- Guides the sliding end of a cabinet door's stay, and stops the door at 90°.
- Plan view, door shut, origin at the stay's fixed pivot, x outward, y to the rear:
  - door hinge at (3, −110) mm
  - inner face of the door's steel skin at x = 10 mm; the part is welded to it
  - stay 200 mm long; its end screw stands at (0, 200) mm when shut
  - cabinet post's outer face at x = −30 mm
- The screw has a 7 mm shoulder, 3 mm long, under an 11 mm head, and must slide freely.
- A 50 N push on the open door's edge pulls the stay with 350 N.
- Four per cabinet, 1,200 a year.

With the door at 90°, the 200 mm stay brings its screw to y = 56 mm along the door. The slot therefore ends there, and its front end is the stop. At the other end it runs 2 mm past the shut position, so the latch, not the stay, sets the closed door.

A flat strip does all this, laser cut from S235 and welded by its straight edge. It is 2.5 mm thick, which leaves the 3 mm shoulder 0.5 mm of play. The slot is 7.5 mm wide for the 7 mm shoulder.

At the stop, 350 N on 7 × 2.5 mm gives 20 MPa, and 16 mm of metal stands beyond the slot. The strip is 19 mm wide and reaches to x = −9 mm, well clear of the post. Its two free corners are rounded.

The part in FreeCAD (millimetres):

```python
"""Stay rail. Welded inside the door, under its top flange; the front end of the slot stops the stay's screw. Drawn about the stay's pin"""

import math
import FreeCAD as App
import Part
from FreeCAD import Vector

PANEL_X = 378
HINGE_AT = (371, 8)
DOOR_SWING = 90
STAY_AT = (368, 118)
STAY_L = 200
STAY_RAIL_T = 2.5
STAY_SHOULDER = (7, 3)
STAY_SLOT = 7.5


def slot(start, end, width, height):
    """A solid slot along y, between the centres of its round ends."""
    r = width / 2
    edges = [
        Part.LineSegment(Vector(r, start, 0), Vector(r, end, 0)).toShape(),
        Part.Arc(Vector(r, end, 0), Vector(0, end + r, 0), Vector(-r, end, 0)).toShape(),
        Part.LineSegment(Vector(-r, end, 0), Vector(-r, start, 0)).toShape(),
        Part.Arc(Vector(-r, start, 0), Vector(0, start - r, 0), Vector(r, start, 0)).toShape(),
    ]
    return Part.Face(Part.Wire(edges)).extrude(Vector(0, 0, height))


pin = Vector(*STAY_AT) - Vector(*HINGE_AT)
opened = App.Rotation(Vector(0, 0, 1), DOOR_SWING).multVec(pin) - pin
stop = opened.y + math.sqrt(STAY_L**2 - opened.x**2) + (STAY_SLOT - STAY_SHOULDER[0]) / 2
skin = PANEL_X - STAY_AT[0]

rail = Part.makeBox(skin + 9, STAY_L + 15 - (stop - 20), STAY_RAIL_T, Vector(-9, stop - 20, 0))
# upright edges on the side away from the skin
rounded = [e for e in rail.Edges
           if abs(e.CenterOfMass.x + 9) < 0.01 and abs(e.CenterOfMass.z - STAY_RAIL_T / 2) < 0.01]
rail = rail.makeFillet(4, rounded)
rail = rail.cut(slot(stop, STAY_L + 2, STAY_SLOT, STAY_RAIL_T))

result = rail
Part.show(result)
```
